At the tail of a toy car, the bumper ties two side walls together and steadies the feet of the spoiler's two struts. From the bumper's inner edge: the walls, 2 mm thick and 43 mm between mid-planes, have rearward-open notches for a 2 mm sheet and need a 2.5 mm overlap; the struts' feet are upright 2 mm plates, 9.8 mm either side of the centre line, and occupy the space from 9 mm to 1 mm ahead of that edge. A knock on the spoiler pushes each foot sideways with up to 13 N. The piece slides on from behind once the walls and struts stand, by hand and without glue, may stand out 15 mm behind its inner edge, and is made 20,000 times a year.

Since the piece arrives from behind, everything it holds must enter slots that open forward. That gives one flat plate of 2 mm plywood, laser cut, with four such slots.

The outer two are 2.5 mm deep and cross with the wall notches. The inner two lie in a fork 30 mm wide that reaches 9 mm forward between the walls. They are 8 mm deep, the full length of a foot, and 1.92 mm wide, so they clasp it without play. On 8 x 2 mm of wood, 13 N presses with 0.8 MPa.

Outside each foot the fork keeps a prong 4.2 mm wide. With the 13 N at half its length it bends to about 9 MPa.

All mouths are flared by 0.3 mm a side, because four plates have to enter in one push. The bumper is 12 mm deep with a bow of 1.5 mm, and its ends are rounded to 5 mm.

The part in FreeCAD (millimetres):

```python
"""Rear bumper."""

import FreeCAD as App
import Part
from FreeCAD import Vector

LENGTH = 145
PLY = 2
PINCH = 0.08  # slots are this much narrower than the sheet, set on a test comb from each batch; the wood holds without glue
SLOT = PLY - PINCH
FLARE, FLARE_L = 0.3, 0.6  # lead-in at the mouths of the cross laps
INNER = 20.5  # half the room between the side plates
OUTER = INNER + PLY
FLOOR_R = 2
REAR_BUMPER_DEPTH, REAR_BUMPER_BOW = 12, 1.5
BUMPER_TIP, BUMPER_END_R = 28.5, 5  # half the length, radius of the ends
BUMPER_LAP = 2.5  # depth of the slots that tie the side plates together
REAR_BUMPER_X = LENGTH / 2 - REAR_BUMPER_DEPTH
STRUT_Y = 9.8
FOOT_FROM = 51.5
FOOT_TO = 59.5
FORK_W = 30  # the rear bumper reaches forward and straddles both feet, which brace the spoiler against a knock from the side


def upright_edges(shape):
    return [e for e in shape.Edges if e.BoundBox.ZLength > PLY / 2]


def open_slot(depth, x, y):
    """A slot that runs in along +x from its flared mouth at (x, y)."""
    wall = [(0, SLOT / 2 + FLARE), (FLARE_L, SLOT / 2), (depth, SLOT / 2)]
    points = [Vector(x + u, y - v, 0) for u, v in wall]
    points += [Vector(x + u, y + v, 0) for u, v in reversed(wall)]
    return Part.Face(Part.makePolygon(points + points[:1])).extrude(Vector(0, 0, PLY))


def bumper_strip(depth, bow):
    """A bowed strip with round ends, and two slots that tie the side plates together."""
    a = Vector(depth - bow, BUMPER_TIP, 0)
    b = Vector(0, BUMPER_TIP, 0)
    c = Vector(0, -BUMPER_TIP, 0)
    d = Vector(depth - bow, -BUMPER_TIP, 0)
    outline = Part.Wire([
        Part.makeLine(a, b),
        Part.makeLine(b, c),
        Part.makeLine(c, d),
        Part.Arc(d, Vector(depth, 0, 0), a).toShape(),
    ])
    strip = Part.Face(outline).extrude(Vector(0, 0, PLY))
    strip = strip.makeFillet(BUMPER_END_R, upright_edges(strip))
    slot_y = (INNER + OUTER) / 2
    return strip.cut([open_slot(BUMPER_LAP, 0, y) for y in (-slot_y, slot_y)])


bumper = bumper_strip(REAR_BUMPER_DEPTH, REAR_BUMPER_BOW)

fork_x = FOOT_FROM - REAR_BUMPER_X
fork = Part.makeBox(FLOOR_R - fork_x, FORK_W, PLY, Vector(fork_x, -FORK_W / 2, 0))
fork = fork.makeFillet(FLOOR_R, [e for e in upright_edges(fork) if e.CenterOfMass.x < 0])
fork = fork.cut([open_slot(FOOT_TO - FOOT_FROM, fork_x, y) for y in (-STRUT_Y, STRUT_Y)])

result = bumper.fuse(fork).removeSplitter()
Part.show(result)
```
